An 8 mm RF rod at 387 V rms, 13.56 MHz, passes through an earthed wall and a current sensor. It needs a sleeve that centres and insulates it.

Take the wall's rear face as zero and measure toward the front, where the rod comes from. The wall is 2.5 mm thick with a 12.3 mm hole. A circuit board with a 12.4 mm hole fills 12 to 13.6 mm and is screwed on after your part is in. On the board's front sits a wound ring, 13 mm clear inside, ending at 22.8 mm. Behind the wall there is room to -5 mm.

The rod arrives blind, up to 1.5 mm off centre; its leading end has a 0.5 mm chamfer. No screws or glue, please: the space is closed afterwards. One per box, 300 boxes a year.

PTFE suits the job: it loses little at RF, insulates well and lets the rod slide. It is soft and creeps under load, so nothing may clamp it. Turning from bar gives the whole shape.

The body is 12 mm outside, which passes wall, board and ring with play, and 8.2 mm inside. The 1.9 mm wall is ample for 547 V peak. It reaches from -3 to 24 mm, so it covers the rod through the whole ring and beyond both faces of the wall.

A 16 mm collar from 3 to 11.5 mm holds it. Neither hole lets the collar through, so once the board is on, the bush is captive with 1 mm of free play and no fastener.

The front mouth of the bore has a 1.5 mm chamfer, opening it to 11.2 mm, so the blind rod finds its way in.

The part in build123d (millimetres):

```python
"""Bush. Its coned mouth finds the rod. z = 0 is the wall's rear face and z runs to the rear, so the brief's distances change sign here."""

from build123d import *

PLAY = 0.2
LEAD_IN = 1.5
ROD_D = 8
BUSH_D, BUSH_L, BUSH_OUT, BUSH_COLLAR, BUSH_FROM, BUSH_TO = 12, 24, 3, 16, -11.5, -3  # the collar lies between board and wall
UP = (Align.CENTER, Align.CENTER, Align.MIN)


def rod(d, z0, z1, at=((0, 0),), mode=Mode.ADD):
    with Locations(*[(x, y, z0) for x, y in at]):
        Cylinder(d / 2, z1 - z0, align=UP, mode=mode)


with BuildPart() as p:
    rod(BUSH_D, -BUSH_L, BUSH_OUT)
    rod(BUSH_COLLAR, BUSH_FROM, BUSH_TO)
    Hole((ROD_D + PLAY) / 2)
    chamfer(p.edges().group_by(Axis.Z)[0].sort_by(SortBy.RADIUS)[0], LEAD_IN)

result = p.part
```
